Each wheel of a small robot hangs on two short swinging links. This pin joins a link to the wheel carrier.

- The carrier is aluminium, 21 mm wide, with a reamed 7.92 mm hole. The pin must not turn or creep in it.
- The link is a fork with one arm on each side. In each arm sits a plain bronze bush of 8 mm bore and 5 mm length. The bushes' flanges end 16.8 mm from the middle of the carrier.
- The link must swing by ±21° and be kept from sliding off at both ends.
- Fixed plates stand 17 mm from the middle on either side, but always end at least 9 mm short of the pin's axis. Only screw heads and washers up to 13 mm across may stand out beside them.
- Load: 1.2 kN across the pin, shared by the two arms.
- Wet, gritty floors; no regular greasing.
- 480 a year.

I turn the pin from 303 stainless bar, because it runs in bronze in the wet and has to be drilled and threaded. At 7.96 mm it is 0.04 mm larger than the carrier's hole, so it presses in and stays. The same diameter leaves 0.04 mm in the 8 mm bushes, so one plain cylinder serves both fits.

It is 34 mm long. Each end stands 0.2 mm beyond the bush flange, so a washer can be tightened on the pin without clamping the link. For those washers the pin is drilled through at 4.2 mm and tapped M5, 14 mm deep, from both ends.

The thread weakens it little. Each arm pulls with 600 N about 3 mm from the carrier: 1,800 N mm on a 42 mm³ section, or 43 MPa. The bush sees 600 / (8 × 5) = 15 MPa. Small chamfers start the pin in its hole.

The model, in build123d:

```python
"""Pivot pin."""

from build123d import *

HANGING = (Align.CENTER, Align.CENTER, Align.MAX)
LEG_GAP, LEG_T = 17, 6  # the plates stand LEG_GAP to each side of the middle
PIN_D = 7.96
PIN_THREAD = 14
PIVOT_PIN, LEG_PIN = ([(2.1, -end), (PIN_D / 2, -end, 0.3), (PIN_D / 2, end, 0.3), (2.1, end)] for end in (LEG_GAP, LEG_GAP + LEG_T))  # a leg pin is pressed into both plates


def bore(points, way, d, depth):
    """Holes whose mouths lie at the points and look along way."""
    with Locations(*[Plane(origin=p, z_dir=way) for p in points]):
        Cylinder(d / 2, depth, align=HANGING, mode=Mode.SUBTRACT)


def chamfered(points):
    """An outline in which a third number breaks that corner by so much."""
    out = []
    for before, p, after in zip(points[-1:] + points, points, points[1:] + points[:1]):
        here = Vector(p[:2])
        out += [tuple(here + (Vector(q[:2]) - here).normalized() * p[2])[:2] for q in (before, after)] if len(p) > 2 else [p]
    return out


def outline(points, radius=0):
    """A polygon, with all corners rounded if a radius is given."""
    if sum(a[0] * b[1] - b[0] * a[1] for a, b in zip(points, points[1:] + points[:1])) < 0:
        points = points[::-1]
    with BuildSketch() as sketch:
        Polygon(*points, align=None)
        if radius:
            fillet(sketch.vertices(), radius)
    return sketch.sketch


def section(profile):
    """The half section (r, z) of a turned piece."""
    return Plane.XZ * outline(chamfered(profile))


def tapped_pin(profile):
    revolve(section(profile), Axis.Z)
    for side in (1, -1):
        bore([(0, 0, side * profile[-1][1])], (0, 0, side), 5, PIN_THREAD)


with BuildPart() as pin:
    tapped_pin(PIVOT_PIN)

result = pin.part
```
